A drone's boom, with two lift rotors, bolts up under the wing. This piece fills the space between and passes the thrust.
- Datum: boom axis, midway between the rotors; x forward, z up.
- Boom top: z 26 from x -75 to 158, rising to 34 at x 280; half width about 37.
- Wing underside: z 36 at x -63, 29 at x 76, 30 at x 145; leading edge at x 186.
- Two M5 bolts in 8 mm dowels at x 145 and -63 pass through, tightened to 1 N m.
- A power plug at x 16: body 36 x 18, oblong, flange underside at z 36, two 2.9 mm tapping screws 50 apart. Cables run below. Around the plug the wing's underside has an oblong opening, 61.5 long and 21.5 wide, with room for the flange and its seat.
- Load: up to 310 N upward from the boom.
- The air meets its front end in cruise.
- 120 of this hand a year.

Both faces are free curves: the boom's back below and the wing's underside above. Between them there is only about 3 to 10 mm on the centre line. Printed PA12 takes both shapes directly; milling would need two set-ups on curved seats.

The rotors push the boom up, so the pylon works in compression, and 310 N is little for it. What matters is a close seat. The lower face leaves 0.18 for glue on the boom, and the upper leaves only a coat of paint, so the bolts draw it tight onto the wing. The dowels pass through 8.3 mm holes.

Three large windows, two between the bolts and one ahead of them, save weight and leave solid bridges around the dowels. A pad 7 mm thick carries the plug's flange at z 36, with 2.3 mm pilot holes for its screws. Ahead of the wing the pylon runs on to x 256 as a rounded fairing, hollow with 2 mm walls, because it only has to turn the air there.

CAD program (build123d, mm):

```python
"""Right pylon."""

import functools
import math
from bisect import bisect
from itertools import accumulate
from build123d import *

HANDS = (-1, 1)
RIM = 0.09  # half of the bond line between two half skins
BOND = 0.18  # bond line between a skin and what lies in it
LEAN = 0.04  # draft of a full section at its rim
TAB_PLAY = 0.3
WING_RISE = 46
BREAK_Y = 645
INNER_WING = ((0, 272, -150), (BREAK_Y, 180, -185), 0.135, 0.025)
EDGE_HEIGHT = 1.4
POWER_X = 16
POWER_SIZE = (36, 18)
EAR_PITCH = 50
EAR_SIZE = (58, 12)
EAR_T = 2
BOOM_Y = 600
BOOM_WALL = 1.1
TUBE_D = 35
NECK = (TUBE_D / 2 + BOOM_WALL + BOND,) * 3
BOOM_ROWS = (
    (-790, *NECK, 2, 2), (-700, *NECK, 2, 2), (-655, 29, 26, 22, 2.1, 2.8), (-600, 44, 37, 23, 2.3, 3), (-530, 44, 39, 23, 2.4, 3.2),
    (-350, 39, 35, 23, 2.4, 3.2), (-75, 37, 26, 26, 2.4, 3.2), (158, 37, 26, 26, 2.4, 3.2), (280, 38, 34, 29, 2.4, 3.2), (480, 42, 35, 29, 2.4, 3.2),
    (570, 45, 35, 29, 2.4, 3.2), (632, 42, 33, 28, 2.4, 3), (665, 30, 22, 21, 2.2, 2.5), (685, 15, 11, 11, 2, 2), (692, 6, 5, 5, 2, 2))
PYLON_ROWS = ((-73, 25, 45, 5, 3, 2), (-30, 30, 45, 5, 3, 2), (175, 30, 45, 5, 3, 2), (218, 28, 45, 5, 3, 2), (256, 22, 35, 5, 2.6, 2))
BOOM_BOLT_XS = (145, -63)
BOOM_SOCKET_Z = -8
DOWEL_D = 8
PYLON_PAINT = 0.04
CUT = Mode.SUBTRACT


@functools.cache
def blend(rows, x):
    """The row at x, on curves that never overshoot the given rows and run on straight past the ends."""
    rates = [[(v - u) / (b[0] - a[0]) for u, v in zip(a, b)] for a, b in zip(rows, rows[1:])]
    slopes = [rates[0], *([2 * p * q / (p + q) if p * q > 0 else 0 for p, q in zip(a, b)] for a, b in zip(rates, rates[1:])), rates[-1]]
    k = min(max(bisect([row[0] for row in rows], x) - 1, 0), len(rows) - 2)
    step = rows[k + 1][0] - rows[k][0]
    t = (x - rows[k][0]) / step
    if not 0 <= t <= 1:
        return [u + rate * t * step for u, rate in zip(rows[k], rates[k])]
    return [(1 + 2 * t) * (1 - t) ** 2 * a + t * (1 - t) ** 2 * step * p + t * t * (3 - 2 * t) * b + t * t * (t - 1) * step * q
            for a, b, p, q in zip(rows[k], rows[k + 1], slopes[k], slopes[k + 1])]


def sounding(rows, x, y, z):
    """How deep a point lies under the body's surface, and the way out."""
    def level(x, y, rise):
        _, half, above, below, full_above, full_below = blend(rows, x)
        high, n = (above, full_above) if z >= 0 else (below, full_below)
        return ((abs(y) / (half - LEAN * (n - 2) * min(rise, high))) ** n + (rise / high) ** n) ** (1 / n)

    e, rise = 0.01, abs(z)
    here = level(x, y, rise)
    out = ((level(x + e, y, rise) - level(x - e, y, rise)) / 2, (level(x, y + e, rise) - level(x, y - e, rise)) / 2, math.copysign(level(x, y, rise + e) - here, z))
    size = math.hypot(*out)
    return (1 - here) * e / size, tuple(v / size for v in out)


def reach(rows, start, way, inset=0):
    """Where a ray from inside the body comes to inset under its surface."""
    near, far = 0, 200 / math.hypot(*way)
    for _ in range(19):
        middle = (near + far) / 2
        point = tuple(s + w * middle for s, w in zip(start, way))
        near, far = (middle, far) if sounding(rows, *point)[0] > inset else (near, middle)
    return point


def arch(rows, x, side, inset=0, count=12):
    """Points (y, z) of the half section above (side 1) or below (-1), from left to right."""
    row = blend(rows, x)
    turns = [k * math.pi / 2 / count for k in range(count + 1)]
    left = [reach(rows, (x, 0, side * RIM), (0, row[1] * math.cos(t), side * row[2 if side > 0 else 3] * math.sin(t)), inset)[1:] for t in turns]
    return left + [(-y, z) for y, z in left[-2::-1]]


def curve(points):
    return Edge.make_spline([Vector(p) for p in points], parameters=list(range(len(points))))


def lines(*corners):
    return [Edge.make_line(p, q) for p, q in zip(corners, corners[1:])]


def half_wire(points, side, skirt):
    """A half section through 3D points, closed along its rim, or by a drafted skirt beyond it."""
    a, b = Vector(points[0]), Vector(points[-1])
    out, drop = (a - b).normalized() * (0.07 * skirt), Vector(0, 0, -side * skirt)
    return Wire([curve(points), *(lines(b, Vector(b.X, b.Y, a.Z) - out + drop, a + out + drop, a) if skirt else lines(b, a))])


def stations(rows, x0, x1):
    """Places for the sections of a loft; they stand closer where the shape changes fast."""
    fine = [blend(rows, x0 + (x1 - x0) * k / 800) for k in range(801)]
    run = [0, *accumulate(math.hypot(b[0] - a[0], 3 * (b[1] - a[1]), 3 * (b[2] - a[2])) for a, b in zip(fine, fine[1:]))]
    count = max(round(run[-1] / (14 + max(row[1] for row in rows) / 8)), 6)
    marks = [(run[-1] * k / count, bisect(run, run[-1] * k / count) - 1) for k in range(count)]
    return [*(x0 + (x1 - x0) * (n + (mark - run[n]) / (run[n + 1] - run[n])) / 800 for mark, n in marks), x1]


def half_body(rows, side, x0, x1, inset=0, skirt=0):
    """The upper or lower half of a solid body from x0 to x1."""
    return Solid.make_loft([half_wire([(x, y, z) for y, z in arch(rows, x, side, inset)], side, skirt) for x in stations(rows, x0, x1)])


def edges_at(wing, y):
    (y0, lead0, trail0), (y1, lead1, trail1) = wing[:2]
    f = (y - y0) / (y1 - y0)
    return lead0 + f * (lead1 - lead0), trail0 + f * (trail1 - trail0)


def foil_point(wing, edges, side, t, inset=0):
    """The point (x, z) at share t of the chord on the upper or lower surface, inset under it."""
    chord = edges[0] - edges[1]

    def rise(t):
        thickness = 5 * (0.2969 * math.sqrt(t) - 0.126 * t - 0.3516 * t**2 + 0.2843 * t**3 - 0.1036 * t**4)
        camber = (0.8 * t - t * t) / 0.16 if t < 0.4 else (0.2 + 0.8 * t - t * t) / 0.36
        return chord * (wing[2] * thickness + side * wing[3] * camber) + (EDGE_HEIGHT - RIM) * t + RIM

    slope = math.atan2(rise(t + 1e-6) - rise(t), chord * 1e-6) if t > 1e-9 else math.pi / 2
    return edges[0] - t * chord + inset * (t**8 - math.sin(slope) * (1 - t**8)), side * (rise(t) - inset * math.cos(slope))


def foil(wing, edges, side, inset=0, front=None, back=None):
    """Points along one surface from nose to tail, or between x = front and x = back."""
    first, last = (math.sqrt(t if x is None else (edges[0] - x) / (edges[0] - edges[1])) for x, t in ((front, 0), (back, 1)))
    return [foil_point(wing, edges, side, (first + (last - first) * k / 20) ** 2, inset) for k in range(21)]


def half_wing(wing, side, y0, y1, inset=0, skirt=0):
    return Solid.make_loft([half_wire([(x, y, z) for x, z in foil(wing, edges_at(wing, y), side, inset)], side, skirt) for y in (y0, y1)])


EARS = [(end * EAR_PITCH / 2, 0) for end in HANDS]


def power_holes(screw_d=3.4):
    """The oblong hole that a power connector sits in, and those for its two screws."""
    with BuildSketch() as holes:
        SlotOverall(*[side + TAB_PLAY for side in POWER_SIZE])
        with Locations(*EARS):
            Circle(screw_d / 2)
    return holes.sketch


hand = -1

x0, x1 = PYLON_ROWS[0][0], PYLON_ROWS[-1][0]
with BuildPart() as pylon:
    add(half_body(PYLON_ROWS, 1, x0, x1))
    add(half_body(BOOM_ROWS, 1, x0 - 30, x1 + 30, -BOND, 4), mode=CUT)
    with Locations((0, -BOOM_Y, WING_RISE)):
        add(half_wing(INNER_WING, -1, BOOM_Y - 50, BOOM_Y + 50, -PYLON_PAINT, 4), mode=CUT)
    with BuildSketch(Plane.XY.offset(WING_RISE + BOOM_SOCKET_Z - EAR_T)), Locations((POWER_X, 0)):
        SlotOverall(EAR_SIZE[0] + 2, POWER_SIZE[1] + 2)
    extrude(amount=-7)  # pad for the plug
    with BuildSketch():
        with Locations(*[(x, 0) for x in BOOM_BOLT_XS]):
            Circle(DOWEL_D / 2 + 0.15)
        with Locations((POWER_X, 0)):
            add(power_holes(2.3))
        for x, length, width in ((-35, 38, 42), (92, 88, 48), (166, 26, 43)):
            with Locations((x, 0)):
                RectangleRounded(length, width, 8)
    extrude(amount=60, mode=CUT)
    add(half_body(PYLON_ROWS, 1, edges_at(INNER_WING, BOOM_Y)[0] + 8, x1 - 3, 2), mode=CUT)
    if hand < 0:
        mirror(about=Plane.XZ, mode=Mode.REPLACE)

result = pylon.part
```
